A removable wall keeps embers and glow off the gas valves of a grill. It hangs in a box 1,021.6 mm wide inside, whose 1.2 mm sides have vertical slots, 2.1 mm wide and 45 mm deep from the rim. The valves' sheet-metal hood stands 19 mm in front of the slots' centre, and cooling air must rise between. Below the rim lie a welded-on ledge (top at 69.5 mm, 3 mm thick, carrying 75 N), six burners of 25 mm diameter at 172 mm pitch (axes at 92 mm) with probes up to 27 mm to the side of them, and a drawer's edge at 111.5 mm. It reaches 400 °C; 150 a year.

Heat growth settles the way it hangs. At 400 °C a 1,014 mm wall grows 1,014 x 17.5e-6 x 380 = 6.7 mm, and the box leaves 7.6 mm. So it hangs loose by two ears, 10 mm long, that rest in the slots.

- **Material:** stainless 304, 1.52 mm, laser-cut with one fold.
- **Air gap:** 18 mm to the hood. The top edge folds forward by 14 mm to keep embers out of the gap, and leaves 6 mm for the air to escape.
- **Burners:** six notches, 64 mm wide and open at the bottom, straddle burners and probes. They end 6 mm above the burners, so the wall lifts straight out.
- **Lower edge:** it stops 3 mm above the drawer, which can slide beneath.

The model, in FreeCAD:

```python
"""Fire wall. Its origin is on the rear face at the height of the ledge's top, 69.5 mm below the rim; z points up, and the hood lies toward -y."""

import math

import FreeCAD as App
import Part
from FreeCAD import Vector

WALL = 1.52
STRIP = 3.04
BOX_Z = 775
RIM_Z = 928
FLOOR_Z = BOX_Z + WALL
RUNNER = 15
DRAWER_H = 25
DRAWER_Z = FLOOR_Z + RUNNER
BURNERS = 6
BURNER_PITCH = 172
BURNER_XS = [(k - (BURNERS - 1) / 2) * BURNER_PITCH for k in range(BURNERS)]
FIRE_W = 1014
FIRE_CAP = 14
EAR_L = 10
EAR_H = 45
LEDGE_Z = 858.5
SPARK_OUT = 24

top, bottom = RIM_Z - LEDGE_Z, DRAWER_Z + DRAWER_H + 3 - LEDGE_Z


def point(y, z):
    return Vector(-FIRE_W / 2, y, z)


def bend(radius):
    """Point halfway round the bend between wall and cap."""
    d = radius * math.sqrt(0.5)
    return point(-2 * WALL + d, top - 2 * WALL + d)


# keeps coals and glow off the hood, and lifts out
outer_start = point(0, top - 2 * WALL)
outer_end = point(-2 * WALL, top)
inner_start = point(-2 * WALL, top - WALL)
inner_end = point(-WALL, top - 2 * WALL)
profile = Part.Wire([
    Part.makeLine(point(0, bottom), outer_start),
    Part.Arc(outer_start, bend(2 * WALL), outer_end).toShape(),
    Part.makeLine(outer_end, point(-FIRE_CAP, top)),
    Part.makeLine(point(-FIRE_CAP, top), point(-FIRE_CAP, top - WALL)),
    Part.makeLine(point(-FIRE_CAP, top - WALL), inner_start),
    Part.Arc(inner_start, bend(WALL), inner_end).toShape(),
    Part.makeLine(inner_end, point(-WALL, bottom)),
    Part.makeLine(point(-WALL, bottom), point(0, bottom)),
])
wall = Part.Face(profile).extrude(Vector(FIRE_W, 0, 0))

ears = Part.makeBox(
    FIRE_W + 2 * EAR_L, WALL, EAR_H - 4 * WALL,
    Vector(-FIRE_W / 2 - EAR_L, -WALL, top - EAR_H),
)

# straddles burners and probes
notch_w = 2 * SPARK_OUT + 16
notches = [
    Part.makeBox(
        notch_w, WALL, -bottom,
        Vector(x - notch_w / 2, -WALL, bottom - STRIP - 1),
    )
    for x in BURNER_XS
]

result = wall.fuse(ears).cut(Part.makeCompound(notches)).removeSplitter()
Part.show(result)
```
